- Holds the fixed shoulder housing of a table-top arm to its column.
- Datum: the axis of the housing's sleeve, level and 21 mm from the column's face. The sleeve's end faces are 80 mm apart.
- Front end: a plug with an M6 thread on the axis.
- Rear end: a neck 25 mm across and 6 mm long, threaded M25 × 1.5, for a lock nut 3.5 mm high. A profile already sticks out of it when this part is fitted, from below.
- Column: 40 mm wide, with two M6 screws coming through from behind, 31 mm above and below the axis.
- Room: above and below 20 mm from the axis, housings of 40 mm radius turn about an upright axis 52 mm from the column.
- Load at each end: 120 N to or from the column, 25 N down; 110 N along the sleeve.
- Dry room; 500 a year.

One piece of 2.5 mm S355 sheet, laser-cut with two ears bent up and then zinc plated, reaches both ends of the sleeve without a weld. The ears stand 80 mm apart inside and are 36 mm wide, which keeps them between the turning housings.

The front ear has a 6.6 mm hole. The rear one can't be threaded over the long profile, so its 25.2 mm hole is open at the top and slips over the neck from below. The slot leans 20 degrees away from the column, which leaves more of the ear on the column's side.

A 24 mm wide tab carries two 8.7 mm holes for clinch nuts, since the screws arrive from behind. The back bends most where the tab ends. With both level loads at once that is (120 × 29 + 110 × 20) / 37.5 = 151 MPa, under half the yield strength.

The part in CadQuery (millimetres):

```python
"""Shoulder fork."""

import cadquery as cq

OFFSET = 31  # the housings' upright axis to the sleeve's axis
COLUMN_X = 52
SLEEVE_END = 40
THREAD = 25
FORK_T, FORK_IN, FORK_EAR_R, FORK_SCREW, FORK_TAB, CLINCH_HOLE = 2.5, SLEEVE_END, 18, 31, 24, 8.7
FORK_SLOT = 20
FORK_BACK = COLUMN_X - OFFSET  # sleeve axis to the column


def ear_hole(rear):
    """Seen along the sleeve, +x toward the column. The front ear takes an M6 screw; the neck at the sleeve's rear end drops into the rear one."""
    out = FORK_IN + FORK_T
    if not rear:
        return cq.Workplane("XZ").circle(3.3).extrude(out)
    neck = THREAD + 0.2
    slot = (
        cq.Workplane("XZ")
        .transformed(rotate=(0, 0, FORK_SLOT))
        .center(0, FORK_EAR_R)
        .rect(neck, 2 * FORK_EAR_R)
        .extrude(-out)
    )
    return cq.Workplane("XZ").circle(neck / 2).extrude(-out).union(slot)


def fork_tabs():
    return (
        cq.Workplane("YZ", origin=(FORK_BACK, 0, 0))
        .rect(FORK_TAB, 2 * FORK_SCREW + 18)
        .extrude(-FORK_T)
        .edges("|X")
        .fillet(5)
        .pushPoints([(0, FORK_SCREW), (0, -FORK_SCREW)])
        .hole(CLINCH_HOLE)
    )


def fork_block(x, y, r):
    """A block that ends at x, with its two upright edges there rounded."""
    return (
        cq.Workplane("XY")
        .box(60, 2 * y, 2 * FORK_EAR_R)
        .edges(">X and |Z")
        .fillet(r)
        .translate((x - 30, 0, 0))
    )


def make_fork():
    """The sleeve's axis is y; the back lies on the column at +x."""
    out = FORK_IN + FORK_T
    ears = (
        cq.Workplane("XZ")
        .moveTo(0, FORK_EAR_R)
        .lineTo(FORK_BACK, FORK_EAR_R)
        .lineTo(FORK_BACK, -FORK_EAR_R)
        .lineTo(0, -FORK_EAR_R)
        .threePointArc((-FORK_EAR_R, 0), (0, FORK_EAR_R))
        .close()
        .extrude(out, both=True)
    )
    return (
        fork_block(FORK_BACK, out, 2 * FORK_T)
        .cut(fork_block(FORK_BACK - FORK_T, FORK_IN, FORK_T))
        .intersect(ears)
        .union(fork_tabs())
        .cut(ear_hole(False))
        .cut(ear_hole(True))
    )


result = make_fork()
```
